A small stepper with a lead screw drives a pipette's piston, and this plate holds it square to two guide rods and to the housing. With the motor's mounting face as datum and x and y from the screw's axis, the motor has a 22 mm pilot 2 mm high and M2.5 threads on a 23 mm square that screws may enter by 2 mm; the 5 mm guide rods, tapped M2.5, stand at x ±17 and end 3 mm below the datum; the housing's pads lie at y 14, with M2.5 screws at x ±18, 3 mm below; and four 1 mm leads come down at x -18.5, y -8. The thrust is up to 56 N along the axis, the room is 44.5 mm wide and reaches 15.5 mm ahead of the axis, and 3,000 are made a year.

If the screw is not parallel to the rods, the slide binds near the ends of its travel. The pilot only centres the motor; the plate's upper face sets the screw's direction. So that face is milled flat first, and the plate rests on it while the pilot bore and both rod seats are cut in one set-up, from below, in 6061 aluminium.

The plate is 43 x 29 mm and 6 mm thick. An 8 mm screw from below then enters the motor by exactly the 2 mm allowed. The bore is 22.1 mm for the 22 mm pilot and goes right through, so the lead screw passes too.

The rod seats are 5 mm across and 3 mm deep. The remaining 3 mm has clearance holes, and screws from above pull the rods home. Two M2.5 threads, 7.5 mm deep in the rear edge, fix the plate to the housing and stay 4 mm clear of the seats. A notch 5 mm wide in the left edge lets the motor's leads down past the plate.

CAD program (CadQuery, mm):

```python
"""Motor plate. z counts up from its underside; the motor's mounting face, the brief's datum, is at z = 6."""

import cadquery as cq

M25 = 2.5
CLEAR_M25 = 2.7
PLATE_W, PLATE_FRONT, PLATE_BACK, PLATE_T, PLATE_R, PLATE_TAP = 43, -15, 14, 6, 1.5, 7.5
FRAME_X = 18
GUIDE_D = 5
GUIDE_X = 17
GUIDE_SEAT = 3
LEADS_X, LEADS_Y, LEADS_W = -18.5, -8, 5
MOTOR_HOLES = 23
MOTOR_PILOT = 22
MOTOR_SCREWS = [(x, y) for x in (-MOTOR_HOLES / 2, MOTOR_HOLES / 2) for y in (-MOTOR_HOLES / 2, MOTOR_HOLES / 2)]


def pair(x):
    return [(-x, 0), (x, 0)]


def frame_plate(inner):
    """The plate with its rod seats and the threads in its rear edge; inner: the face that has the seats for the guide rods."""
    return (
        cq.Workplane("XY", origin=(0, PLATE_FRONT, 0))
        .box(PLATE_W, PLATE_BACK - PLATE_FRONT, PLATE_T, centered=(True, False, False))
        .edges("|Z")
        .fillet(PLATE_R)
        .faces(inner)
        .workplane(origin=(0, 0, 0))
        .pushPoints(pair(GUIDE_X))
        .cboreHole(CLEAR_M25, GUIDE_D, GUIDE_SEAT)
        .faces(">Y")
        .workplane(origin=(0, PLATE_BACK, PLATE_T / 2))
        .pushPoints(pair(FRAME_X))
        .hole(M25, PLATE_TAP)
    )


# way for the motor's leads
leads = (
    cq.Workplane("XY")
    .center(LEADS_X - LEADS_W / 2, LEADS_Y)
    .slot2D(2 * LEADS_W, LEADS_W)
    .extrude(PLATE_T)
)

result = (
    frame_plate("<Z")
    .faces(">Z")
    .workplane(origin=(0, 0, 0))
    .hole(MOTOR_PILOT + 0.1)  # NEMA 11
    .faces(">Z")
    .workplane(origin=(0, 0, 0))
    .pushPoints(MOTOR_SCREWS)
    .hole(CLEAR_M25)
    .cut(leads)
)
```
